- Carries the ball of a lifting leg inside its foot. Datum: the ball's centre, with depths measured toward the floor.
- Ball: 24 mm, hardened steel, cut flat at 11 mm depth.
- Foot: an aluminium recess 32 mm across, round the seat. It ends at the height of the ball's centre; above that, the foot itself encloses the ball.
- A steel plate holds the seat from below. It lies between 8.5 and 13.5 mm depth and has a 22.8 mm hole.
- A rubber pad covers everything at 13.5 mm.
- Load: 4 kN at peak, while the ball rocks up to 15° every way.
- Greased at assembly only, near a damp floor.
- Yearly quantity: 1,200.

Slow rocking under load, with grease only once, calls for a bearing metal: phosphor bronze against the hardened ball. The seat is turned, socket and rim in one chucking.

The socket is a half sphere of 24.08 mm, so the ball has 0.04 mm all round. Its loaded area, less the ball's flat, is about 380 mm², and 4 kN gives 10.5 MPa.

The sphere reaches 12 mm deep but the plate starts at 8.5 mm. The seat therefore has a rim 31.95 mm across, which rests on the plate, and a 22 mm spigot that passes through the plate's hole and ends level with its underside. Where the two meet, about 1.9 mm of wall remains to the sphere. A 9 mm hole in the middle holds a store of grease, closed by the pad.

CAD program (OpenSCAD, mm):

```openscad
// Ball seat.

$fn = 96;

FIT = 0.05;  // play of pilots and running fits, off the shaft
EDGE = 0.5;  // lead-in of seats and broken edges
BALL_D = 24;
FOOT_TOP = 7.5;
FOOT_H = 21;
FOOT_SOLE = FOOT_H - FOOT_TOP;
SOCKET_D = BALL_D + 0.08;
SEAT_D = 32;
SEAT_SPIGOT = 22;
SEAT_HOLE = 9;
PLATE_T = 5;
SEAT_L = FOOT_SOLE - PLATE_T;
eps = 0.01;

module bore(d, z0, z1) {
    translate([0, 0, z0 - eps])
        cylinder(d = d, h = z1 - z0 + 2 * eps);
}

// The round body and its spigot, with both end rims chamfered.
module body() {
    r = (SEAT_D - FIT) / 2;
    spigot_r = SEAT_SPIGOT / 2;
    rotate_extrude()
        polygon([
            [0, 0],
            [r - EDGE, 0],
            [r, EDGE],
            [r, SEAT_L],
            [spigot_r, SEAT_L],
            [spigot_r, FOOT_SOLE - EDGE],
            [spigot_r - EDGE, FOOT_SOLE],
            [0, FOOT_SOLE]
        ]);
}

module seat() {
    difference() {
        body();
        sphere(d = SOCKET_D);
        bore(SEAT_HOLE, 0, FOOT_SOLE);  // holds grease
    }
}

seat();
```
